A street sweeper carries water or mild disinfectant for its mist cannon in one tank, 100 a year, which should hold 60 L if the room allows. It drops into a cradle on a flat deck, 670 × 294 mm inside and 60 mm high, with foam pads that want about 8 mm on each side, and is held down by bars whose undersides lie 337 mm above the deck, over pads squeezed to 7 mm. Measured from the cradle's middle, a filler spout enters from above at 200 mm to the left and 3.4 mm forward through a 44 mm grommet hole, a level switch enters the top 100 mm to the right, and outlet and drain lie on the left and right ends, 60 mm rearward and 30 mm up, all three in 19 mm holes. Notches in the cradle's ends, 40 mm wide from 12 mm up and open at the top, let the fittings of outlet and drain through.

HDPE stands up to disinfectant, and rotomoulding makes a closed hollow body in one piece from a cheap tool, which suits 100 a year.

The body is 660 × 284 × 330 mm with 5 mm walls. It narrows by 1.5° both ways from mid-height, so that it leaves a two-part tool, and its upright corners have 40 mm radii so that the powder coats them evenly. At the pads this leaves about 8 mm a side, enough for a 1 % scatter in size.

Inside it holds about 55 L, 5 L short of the wish; the bars set the height. Plain fittings, 30 mm up, would leave about 4 L of that neither sprayed nor drained. So outlet and drain cock each get a tail inside with 100 mm of soft silicone hose, whose 10 g stainless end, 10 mm thick with a 6 mm bore, sinks to the floor; this is asked of the fittings' designer. The hose goes in with its fitting, through the grommet's 16 mm hole. It draws air once the water is about 8 mm deep, which leaves 0.17 m² × 8 mm, or 1.4 L. Nearly 54 L can then be sprayed, provided that the level switch, whose float hangs higher, only warns and doesn't stop the pump; this is asked of the controls' designer. The drain works as a siphon, as its outer hose ends far below the deck. If the water has already sunk to the cock, about 10 L of fresh water poured in should start it, which a fill test must show. Before frost or a stand of some days the tank is drained, and the last 1.4 L must be sucked out with a hose through the filler, as stale water must not be sprayed as mist. A raised neck, 25 mm high, meets the filler's spout. The holes are drilled after moulding, for push-in grommets, so no threads are needed in soft plastic. The long walls will bulge when full, which a fill test must measure.

CAD program (CadQuery, mm):

```python
"""Tank."""

import math
import cadquery as cq


def sin(degrees):
    return math.sin(math.radians(degrees))


def cos(degrees):
    return math.cos(math.radians(degrees))


def tan(degrees):
    return math.tan(math.radians(degrees))


SIDES = (1, -1)  # 1 is the +x side

FILLER = (200, 925)
TANK_Y = 925
TANK_PORT = (60, 30)
TANK, TANK_WALL = (330, 142, 330), 5  # half width, half length, height
TANK_NECK = (FILLER[0], FILLER[1] - TANK_Y - 3.4)
TANK_PORTS = [
    cq.Plane(
        origin=(s * (TANK[0] - (TANK[2] / 2 - TANK_PORT[1]) * tan(1.5)), *TANK_PORT),
        xDir=(0, 1, 0),
        normal=(s * cos(1.5), 0, -sin(1.5)),
    )
    for s in SIDES
]  # outlet and drain; a weighted hose on each reaches down to the floor
LEVEL_SWITCH = (-100, 0, TANK[2])


def tank_body(wall):
    half, length, height = TANK
    profile = cq.Sketch().rect(2 * (half - wall), 2 * (length - wall)).vertices().fillet(40 - wall)
    body = (
        cq.Workplane("XY", origin=(0, 0, height / 2))
        .placeSketch(profile)
        .extrude(height / 2 - wall, taper=1.5)
        .mirror("XY", (0, 0, height / 2), union=True)
        .faces("<Z or >Z")
        .edges()
        .fillet(14 - wall)
    )
    neck = (
        cq.Workplane("XY", origin=(*TANK_NECK, height - wall - 1))
        .circle(32 - wall)
        .extrude(26, taper=3)
    )
    return (
        body.union(neck)
        .faces(">Z")
        .edges()
        .fillet(7 - wall)
        .edges(cq.selectors.NearestToPointSelector((*TANK_NECK, height - wall)))
        .fillet(3 + wall)
    )


tank = tank_body(0).cut(tank_body(TANK_WALL))
tank = tank.cut(
    cq.Workplane("XY", origin=(*TANK_NECK, TANK[2] + 25)).circle(44 / 2).extrude(8, both=True)
)
for place in [cq.Plane(origin=LEVEL_SWITCH), *TANK_PORTS]:
    tank = tank.cut(cq.Workplane(place).circle(19 / 2).extrude(8, both=True))

result = tank
```
